This piece is the wrist of a wafer robot: a belt turns it, and it carries the hand. z 0 is the top of a boss in the forearm.

- A fixed 25 mm post rises from the boss. Two bearings 25 × 37 × 7 mm have their inner rings held between z 0 and a circlip at z 26. The circlip's lugs need 33 mm across.
- The HTD 3M belt, 9 mm wide, runs from z 4 to 13. It comes from a fixed 40-tooth pulley in the elbow; the hand must turn half as far as the elbow. A flanged idler on the belt's back tightens it and keeps it at its height.
- The forearm's pocket has a radius of 43 mm and its floor at z −2. Its lid, z 19 to 22, has a 57 mm hole.
- The hand's holder rests at z 27. It has a 41.04 mm recess, 3 mm deep, and four holes for M3 on a 47 mm circle.

The hand, about 0.7 kg centred 0.15 m out, and a 0.15 kg wafer at 0.33 m tip the wrist with 1.5 N m. Cleanroom air; 20 a year.

Hub, pulley and bearing housing are one turned piece of anodised aluminium 6061-T6, so the hand's seat, the teeth and the bearings share one axis.

- **Teeth:** 80, twice the elbow's 40, halve the angle. The rim is 75.6 mm across and 11 mm wide, 1 mm more than the belt at each side.
- **Bearings:** one is seated from each end, against a 34 mm bore between them. Their middles are 19 mm apart, so the tipping moment loads each with 1.5 / 0.019 = 79 N.
- **Body:** 56 mm across, which passes the lid's hole with 0.5 mm all round. It also leaves 3.5 mm of metal between the M3 threads and the bearing seat.
- **Top:** a 41 mm spigot, 2 mm high, centres the holder. It is bored to 38 mm, so the circlip and its lugs fit inside.

The part in build123d (millimetres):

```python
"""Wrist pulley. Heights count from the floor under the robot: the boss's top, z 0 in the brief, is z 853 here."""

import math
from collections import namedtuple
from build123d import *

UP = (0, 0, 1)
DOWN = (0, 0, -1)
RIGHT = (1, 0, 0)
BACK = (0, 1, 0)
CUT = Mode.SUBTRACT


def polar(radius, angle):
    return (radius * math.cos(math.radians(angle)), radius * math.sin(math.radians(angle)))


def circle_of(count, diameter, z, start=45):
    return [(*polar(diameter / 2, start + 360 * k / count), z) for k in range(count)]


def seat(at, up=UP, along=None):
    """The place of a unit: its origin at `at`, its z along `up`, its x along `along`."""
    return Plane(at, x_dir=along or (BACK if abs(up[0]) > 0.9 else RIGHT), z_dir=up).location


def point(place, at):
    return tuple(round(v, 4) for v in (place * Pos(*at)).position)


def heading(place, way):
    return tuple(round(v, 6) for v in (place * Pos(*way)).position - place.position)


class Screws(namedtuple("Screws", "d length grip way heads kind", defaults=["Cap"])):
    """A pattern of like screws: thread, length, what they pass before the thread begins, the way they go in, and where their heads bear."""

    def on(self, *places):
        return self._replace(way=heading(places[0], self.way), heads=[point(p, h) for p in places for h in self.heads])

    @property
    def mouths(self):
        return [tuple(Vector(head) + Vector(self.way) * self.grip) for head in self.heads]


SEAT_PRESS = 0.01
Thread = namedtuple("Thread", "pitch clear coarse head key")
METRIC = {3: Thread(0.5, 3.4, 3.6, 5.5, 2.5), 4: Thread(0.7, 4.5, 4.8, 7, 3), 5: Thread(0.8, 5.5, 5.8, 8.5, 4), 6: Thread(1, 6.6, 7, 10, 5), 8: Thread(1.25, 9, 10, 13, 6),
          10: Thread(1.5, 11, 12, 16, 8), 12: Thread(1.75, 13.5, 14.5, 18, 10), 16: Thread(2, 17.5, 18.5, 24, 14)}
Bearing = namedtuple("Bearing", "bore outside width split")
BEARING_6805 = Bearing(25, 37, 7, 28.8)
LEAD_IN = 0.5  # chamfer on seats and shaft ends
BELT_W = 9
HTD = 3


def pulley_d(teeth, pitch=HTD):
    """Over the teeth: the belt's cords lie 0.127 pitches further out."""
    return round(teeth * pitch / math.pi - 0.254 * pitch, 2)


ARM_TEETH = (80, 40)
FORE_ZS = (843, 872)
LINK_FLOOR = 8
FORE_BELT_Z = 857
WRIST_TOP = 880
WRIST_SCREWS = Screws(3, 16, 10, DOWN, circle_of(4, 47, WRIST_TOP + 10))
WRIST_SPIGOT = 41
WRIST_ZS = (FORE_ZS[0] + LINK_FLOOR + 2, WRIST_TOP - 1)  # over its two bearings


def outline(corners):
    """A sketch face through corners (u, v) or (u, v, radius); a negative radius is a chamfer."""
    spots, stations = [Vector(*c[:2]) for c in corners], []
    for k, corner in enumerate(corners):
        here = spots[k]
        if len(corner) < 3 or not corner[2]:
            stations.append([here])
            continue
        back, on = (spots[k - 1] - here).normalized(), (spots[(k + 1) % len(spots)] - here).normalized()
        if corner[2] < 0:
            stations.append([here - back * corner[2], here - on * corner[2]])
            continue
        half = math.acos(back.dot(on)) / 2
        leg, rise = corner[2] / math.tan(half), corner[2] / math.sin(half) - corner[2]
        stations.append([here + back * leg, here + (back + on).normalized() * rise, here + on * leg])
    edges = []
    for station, following in zip(stations, stations[1:] + stations[:1]):
        if len(station) > 1:
            edges.append(Edge.make_three_point_arc(*station) if len(station) == 3 else Edge.make_line(*station))
        if (following[0] - station[-1]).length > 1e-6:
            edges.append(Edge.make_line(station[-1], following[0]))
    return Face(Wire(edges))


def boss(d, length, places, way=UP, mode=Mode.ADD):
    with Locations(*[seat(at, way) for at in places]):
        Cylinder(d / 2, length, align=(Align.CENTER, Align.CENTER, Align.MIN), mode=mode)


def bore(d, length, places, way=UP):
    boss(d, length, places, way, CUT)


def seat_bore(d, length, places, way=UP):
    """A bore with a lead-in at its mouth."""
    bore(d, length, places, way)
    with Locations(*[seat(at, way) for at in places]):
        Cone(d / 2 + LEAD_IN, d / 2 - LEAD_IN, 2 * LEAD_IN, align=(Align.CENTER, Align.CENTER, Align.MIN), mode=CUT)


def disc(d, zs, mode=Mode.ADD):
    boss(d, zs[1] - zs[0], [(0, 0, zs[0])], UP, mode)


def tapped_holes(screws, through=0):
    """Blind holes are tapped 1.5 pitches past the tip and drilled 2 further."""
    pitch = METRIC[screws.d].pitch
    depth = through or screws.length - screws.grip + 1.5 * pitch
    bore(screws.d, depth, screws.mouths, screws.way)
    if not through:
        bore(screws.d - pitch, depth + 2 * pitch, screws.mouths, screws.way)


def belt_grooves(teeth, pitch=HTD):
    """Round-bottomed, for a toothed belt."""
    root, half = pulley_d(teeth, pitch) / 2 - 0.4 * pitch, 0.3 * pitch
    groove = [(root, -half, half - 0.05), (root + pitch, -half, 0), (root + pitch, half, 0), (root, half, half - 0.05)]
    return [[(c * u - s * v, s * u + c * v, r) for u, v, r in groove] for c, s, _ in circle_of(teeth, 2, 0, 0)]


def belt_teeth(teeth, zs, pitch=HTD):
    extrude([outline(groove).moved(Pos(0, 0, zs[0])) for groove in belt_grooves(teeth, pitch)], zs[1] - zs[0], dir=UP, mode=CUT)


def bearing_pair(x, low, top):
    """Seats for two 6805 bearings, one from each face, with a shoulder between them."""
    bore(BEARING_6805.outside - 3, top - low, [(x, 0, low)])
    for z, way in ((low, UP), (top, DOWN)):
        seat_bore(BEARING_6805.outside - SEAT_PRESS, BEARING_6805.width, [(x, 0, z)], way)


zs = (FORE_BELT_Z - 1, FORE_BELT_Z + BELT_W + 1)
with BuildPart() as pulley:
    disc(56, (WRIST_ZS[0], WRIST_TOP))
    disc(pulley_d(ARM_TEETH[0]), zs)
    disc(WRIST_SPIGOT, (WRIST_TOP, WRIST_TOP + 2))
    disc(BEARING_6805.outside - SEAT_PRESS + 2 * LEAD_IN, (WRIST_ZS[1], WRIST_TOP + 2), CUT)
    bearing_pair(0, *WRIST_ZS)
    belt_teeth(ARM_TEETH[0], zs)
    tapped_holes(WRIST_SCREWS)

result = pulley.part
```
